This reel winds two stainless lifting bands, 12 × 0.12 mm, side by side, and feeds 24 V into them. Zero is the plane midway between the bands; plus points outboard.

- Bands run at −8 and +8. With the load up, each has 6.75 m wound on, and 5.5 m of that pays out. A full coil may be 96 mm across at most, and the lid is 54 mm from the axis. The deck lies 52 mm below the axis, and a fixed plastic tube, which keeps slack bands in their tracks, passes 50.5 mm from it.
- Each band ends in an eye for a 3 mm screw. It must be possible to change bands from the inboard side, with the reel in place.
- An insulating sleeve of 29.94 mm passes through. Its flange bears at +17.5, with six 5.5 mm holes on a 50 mm circle.
- A brass slip ring, bore 40, sits from −17.5 to −35.5.

Worst pull is 175 N per band. 8,000 reels a year.

The reel must conduct and run true, so it is turned from 6061-T6.

Winding 6.75 m of 0.12 mm band up to 96 mm asks for a core of √(96² − 4 × 6750 × 0.12 / π) = 90.5 mm. Each track is 13 mm wide, which gives the band 0.5 mm a side. The 100 mm rims stand 2 mm above the full coil and stay 4 mm under the lid, 2 mm above the deck and 0.5 mm off the plastic tube.

One long M3 screw anchors both bands. Its hole runs lengthwise, centred 1.5 mm under the core's surface. At 4.6 mm wide it opens into both tracks, where the bands' eyes lie round the screw, and it is threaded only in the last 3 mm. The countersink faces inboard, so the screw draws out that way. The hole's mouth in the core is 3.5 mm wide, and an eye round a 3 mm screw measures 3.24 mm outside, so a new band's eye drops in. A 4 mm hole would have a mouth of only 2.7 mm and keep it out. Over four turns stay on at full depth, and their friction takes most of the pull off the screw.

The 40.08 mm neck holds the slip ring by a press fit. Six M5 threads, 12 mm deep, meet the sleeve's flange.

The model, in CadQuery:

```python
"""Reel."""

import cadquery as cq

PITCH = {3: 0.5, 4: 0.7, 5: 0.8, 6: 1, 8: 1.25}
BAND_W = 12
BAND_Y = {-1: 264, 1: 248}
REEL_Y = 256
REEL_D = 100
CORE_D = 90.5
REEL_W = 35
NECK_W = 22
NECK_D = 40
SLEEVE_D = 30
SLEEVE_PCD = 50
BAND_EYE = 3
ANCHOR = (CORE_D / 2 - 1.5, 0)
ANCHOR_THREAD = 3
ANCHOR_HOLE = 4.6  # its mouth in the core is 3.5 wide, so that a band's eye drops in
ANCHOR_HEAD = 6.8
SLEEVE_SCREWS = 6
TRACKS = [(BAND_Y[s] - REEL_Y - BAND_W / 2 - 0.5, BAND_Y[s] - REEL_Y + BAND_W / 2 + 0.5) for s in (1, -1)]
REEL_THREAD = 12
REEL_OUTSIDE = [(NECK_D / 2 - 0.48, -REEL_W / 2 - NECK_W), (NECK_D / 2 + 0.04, -REEL_W / 2 - NECK_W + 0.5), (NECK_D / 2 + 0.04, -REEL_W / 2), (REEL_D / 2, -REEL_W / 2), (REEL_D / 2, REEL_W / 2)]


def section(points):
    """A round piece, from half its section through points (radius, z)."""
    return cq.Workplane("XZ").polyline(points).close().revolve(360, (0, 0, 0), (0, 1, 0))


def tapped(body, plane, m, depth):
    """Blind threads on the sleeve's circle, drilled three pitches deeper."""
    for d, deep in ((m, depth), (m - PITCH[m], depth + 3 * PITCH[m])):
        body = body.copyWorkplane(plane).polarArray(SLEEVE_PCD / 2, 0, 360, SLEEVE_SCREWS).hole(d, deep)
    return body


top = cq.Workplane("XY", origin=(0, 0, REEL_W / 2))
# The plane under the flange, seen from below
under = cq.Workplane(cq.Plane(origin=(0, 0, -REEL_W / 2), xDir=(1, 0, 0), normal=(0, 0, -1)))

part = section([(SLEEVE_D / 2, REEL_OUTSIDE[0][1]), *REEL_OUTSIDE, (SLEEVE_D / 2, REEL_W / 2)])
for z0, z1 in TRACKS:
    part = part.cut(section([(CORE_D / 2, z0), (REEL_D, z0), (REEL_D, z1), (CORE_D / 2, z1)]))
part = tapped(part, top, 5, REEL_THREAD)
part = (
    part.copyWorkplane(under)
    .pushPoints([ANCHOR])
    .cskHole(ANCHOR_HOLE, ANCHOR_HEAD, 90, REEL_W - ANCHOR_THREAD)
)
part = part.copyWorkplane(top).pushPoints([ANCHOR]).hole(BAND_EYE)

result = part
```
